Under an indoor walking robot hangs a live circuit board, and this cover must keep fingers and loose metal off the contacts that lie ahead of its fuse. From the board's centre (x forward, y left) and the body's underside, 13 mm above the table, the board is 1.6 mm thick and up to 52 mm wide; 4.8 mm high sockets hang below it at y ±16, 15.9 mm wide on the left and 13.9 on the right, from x 4.2 to 11.8 with their mouths forward, and a 6.3 mm capacitor at (-6.4, 12.9 to the right) hangs lower still. The battery's two contact screws, live ahead of the fuse, stand at (0, ±22) and reach 5 mm below the body. The body offers 1.6 mm screw pilots at (6.2, ±26.5), a finger must reach the 14.6 mm hole at the board's centre to push out the battery, both plugs must come out with the cover on, and 20 are needed a year.

A tray encloses the contacts from below while the sockets themselves help to close its front, leaving their plugs free. It measures 26 × 58 mm and is 7.8 mm high, which leaves 5.2 mm above the table. The floor is 1.2 mm thick and clears the sockets by 0.2 mm.

A round well, 17 mm across, leads the finger to the board. Its wall keeps the finger away from the live parts. The capacitor passes through a 6.9 mm hole in the floor.

The board's edge locates the tray with 0.2 mm of play. Two screws draw lugs, 3.6 mm thick, against the body, with their heads sunk in counterbores. The left lug and well are recessed for the wider socket, and a small rib thickens the well's wall at that corner.

PLA printed on the floor needs no mould, and the tray's open top faces up.

The model, in CadQuery:

```python
"""Belly cover. A tray under the power board; the origin is on the table, under the board's middle"""

import cadquery as cq

SIDES = (1, -1)  # left, right
SEAT_PLAY = 0.3  # round the capacitor
LEAD_IN, SMALL_LEAD_IN = 0.4, 0.3
M2_HOLE = 2.2
DECK, PLATE_T = 18.5, 5.5
BELLY = DECK - PLATE_T
WAIST_HALF = 29
CELL_X = -40.7
BOARD_X, BOARD_T = CELL_X, 1.6
BOARD_SIDE, BOARD_NOTCH, BOARD_TAIL = 26, 24, [(-11.5, 17.5), (-16, 13)]
BOARD_HALF = [(18, 8), (11.8, 13), (11.8, BOARD_NOTCH), (4, BOARD_NOTCH), (2, BOARD_SIDE), (BOARD_TAIL[0][0], BOARD_SIDE), *BOARD_TAIL]
SOCKET_X, SOCKET_Y = BOARD_X + 5.5, 16  # middle of each socket's row of pins
PH_WAYS = {1: 7, -1: 6}  # the left plug has one way more, left empty, so that the two can't be swapped
PH_PITCH = 2
PH_ROW = {side: (ways - 1) * PH_PITCH for side, ways in PH_WAYS.items()}
PH_W = {side: row + 3.9 for side, row in PH_ROW.items()}
PH_H = 4.8
PH_BACK = 1.35
RESERVOIR_AT, RESERVOIR_D = (-6.4, -12.9), 6.3  # the 470 uF capacitor, from the board's middle
COVER_T, COVER_PLAY, COVER_BEVEL, ROOM_BEVEL = 1.2, 0.2, 4.5, 2.2
COVER_FLOOR = BELLY - BOARD_T - PH_H - COVER_PLAY
COVER_FOOT = COVER_FLOOR - COVER_T
COVER_FRONT, LUG_X, LUG_Y = 10.2, 2.7, SOCKET_Y + PH_W[-1] / 2 + COVER_PLAY  # the sockets and the finger well close the front between the lugs
COVER_HALF = [(COVER_FRONT, WAIST_HALF), (BOARD_TAIL[0][0], WAIST_HALF), *BOARD_TAIL]
ROOM_SIDE, ROOM_TAIL = BOARD_SIDE + COVER_PLAY, [(x + COVER_T, y - COVER_T / 2) for x, y in BOARD_TAIL]
ROOM_HALF = [(COVER_FRONT, LUG_Y), (LUG_X, LUG_Y), (LUG_X, ROOM_SIDE), (ROOM_TAIL[0][0], ROOM_SIDE), *ROOM_TAIL]
WELL_D = 17  # takes the finger up to the board
COVER_SCREWS = [(6.2, side * 26.5) for side in SIDES]
LUG_T, LUG_SINK_D = 3.6, 4.6
RECESS_CORNER = (SOCKET_X - BOARD_X - PH_BACK - COVER_PLAY, SOCKET_Y - PH_W[1] / 2 - COVER_PLAY)  # of the recess for the wider left socket
SINK_GAP = 3.6  # the left screw's counterbore opens so wide to that recess


def both_halves(half):
    """An outline from the points of its half on +y."""
    return half + [(x, -y) for x, y in reversed(half)]


BOARD_OUTLINE = both_halves(BOARD_HALF)

cover = (
    cq.Workplane("XY", origin=(0, 0, COVER_FOOT))
    .polyline(both_halves(COVER_HALF))
    .close()
    .extrude(BELLY - COVER_FOOT)
    .edges("|X and <Z")
    .chamfer(COVER_BEVEL)
)

# room for the board's parts, round the wall of the finger well
well_wall = cq.Workplane("XY", origin=(0, 0, COVER_FLOOR)).circle(WELL_D / 2 + COVER_T).extrude(BELLY - COVER_FLOOR)
room = (
    cq.Workplane("XY", origin=(0, 0, COVER_FLOOR))
    .polyline(both_halves(ROOM_HALF))
    .close()
    .extrude(BELLY - COVER_FLOOR)
    .edges("|X and <Z")
    .edges("<Y or >Y")
    .chamfer(ROOM_BEVEL)
    .cut(well_wall)
)
cover = cover.cut(room)

# the board's edge locates the side walls, which bear on the frame
board = (
    cq.Workplane("XY", origin=(0, 0, BELLY))
    .polyline(BOARD_OUTLINE)
    .close()
    .offset2D(COVER_PLAY, "intersection")
    .extrude(-BOARD_T - COVER_PLAY)
)
cover = cover.cut(board).faces(">Z").edges().chamfer(SMALL_LEAD_IN)

# finger well, a hole that the capacitor's can fills, and the screws' holes
cover = (
    cover.faces("<Z")
    .workplane(origin=(0, 0, COVER_FOOT))
    .pushPoints([(0, 0)])
    .cskHole(WELL_D, WELL_D + 2 * LEAD_IN, 90)
    .copyWorkplane(cq.Workplane("XY", origin=(0, 0, COVER_FLOOR)))
    .pushPoints([RESERVOIR_AT])
    .cskHole(RESERVOIR_D + 2 * SEAT_PLAY, RESERVOIR_D + 2 * (SEAT_PLAY + SMALL_LEAD_IN), 90, depth=COVER_T)
    .faces("<Z")
    .workplane(origin=(0, 0, COVER_FOOT))
    .pushPoints(COVER_SCREWS)
    .cboreHole(M2_HOLE, LUG_SINK_D, BELLY - LUG_T - COVER_FOOT)
)

# recess for the left socket in lug and well; a rib carries the well's wall round its corner
rib = (
    cq.Workplane("XY", origin=(*RECESS_CORNER, COVER_FOOT))
    .circle(COVER_T)
    .extrude(BELLY - BOARD_T - COVER_PLAY - COVER_FOOT)
)
recess = cq.Workplane("XY", origin=(*RECESS_CORNER, COVER_FLOOR)).box(
    COVER_FRONT - RECESS_CORNER[0], BOARD_NOTCH + COVER_PLAY - RECESS_CORNER[1], BELLY - COVER_FLOOR, centered=False
)
sink_gap = (
    cq.Workplane("XY", origin=(*COVER_SCREWS[0], COVER_FOOT))
    .box(SINK_GAP, LUG_SINK_D / 2, BELLY - LUG_T - COVER_FOOT, centered=(True, False, False))
    .translate((0, -LUG_SINK_D / 2, 0))
)

result = cover.union(rib).cut(recess).cut(sink_gap)
```
